Background: a survey drone's flight controller, a 36 mm square board of 12 g, hangs on rubber mounts beneath a small tray near the balance point.

Needs, measured from the middle of the tray's front edge:
- Fixing to the airframe by M3 screws from below, 20 mm either side of the centre line, at 5.5 and 49.5 mm aft. The bosses above are 8 mm across.
- Four rubber mounts with M3 studs on a 30.5 mm square, centred 27.5 mm aft. Their lock nuts, 5.5 mm across flats, sit on top.
- Another tray ends 1 mm ahead of this one.
- It enters through a hatch 69 mm wide, then rises between two bosses for the wing screws. These are 11 mm across and stand 31 mm either side of the centre line, about 28.5 mm aft, which leaves 51 mm between them.
- The tray must not flutter under the sensors. Motor vibration is the only real load.

Strength is no issue with a 12 g board, so stiffness and low mass decide. Plywood of 3 mm spans only 44 mm between the screw rows. It damps better than thin metal sheet and insulates if a wire chafes.

Laser cutting makes the whole piece in one pass: a plate of 50 × 55 mm with 3 mm corner radii and eight 3.4 mm holes. The width leaves 0.5 mm to the wing boss on each side, so it can't grow.

The two hole patterns are close together. Each mount hole lies 4.75 mm inward and 6.75 mm along from its screw hole, so 8.3 mm between centres. A boss of 4 mm radius and the corner of a lock nut, 3.2 mm out, leave about 1 mm between them, and the pattern works without a longer tray. The controller sits in the exact middle, so all four mounts carry alike.

The part in OpenSCAD (millimetres):

```openscad
// Avionics tray.

$fn = 96;

PLY = 3;
TRAY_WIDTH = 50;
TRAY_CORNER = 3;
TRAY_SCREW_X = 20;
TRAY_SCREW_INSET = 5.5;
AVIONICS_TRAY = [468, 523];
CONTROLLER_Y = 495.5;
CONTROLLER_HOLES = 30.5;
SCREW_HOLE = 3.4;

front = AVIONICS_TRAY[0];
length = AVIONICS_TRAY[1] - front;

function grid(width, length, y = 0) =
    [for (sy = [-1, 1], sx = [-1, 1]) [sx * width / 2, y + sy * length / 2]];

// The tray is screwed at both ends.
function tray_screws(tray) =
    [for (y = [tray[0] + TRAY_SCREW_INSET, tray[1] - TRAY_SCREW_INSET], side = [-1, 1])
        [side * TRAY_SCREW_X, y]];

CONTROLLER_MOUNTS = grid(CONTROLLER_HOLES, CONTROLLER_HOLES, CONTROLLER_Y);

module rounded_rectangle(width, length, corner) {
    offset(r = corner)
        square([width - 2 * corner, length - 2 * corner], center = true);
}

linear_extrude(height = PLY)
    difference() {
        translate([0, length / 2])
            rounded_rectangle(TRAY_WIDTH, length, TRAY_CORNER);
        for (p = concat(tray_screws(AVIONICS_TRAY), CONTROLLER_MOUNTS))
            translate([p[0], p[1] - front])
                circle(d = SCREW_HOLE);
    }
```
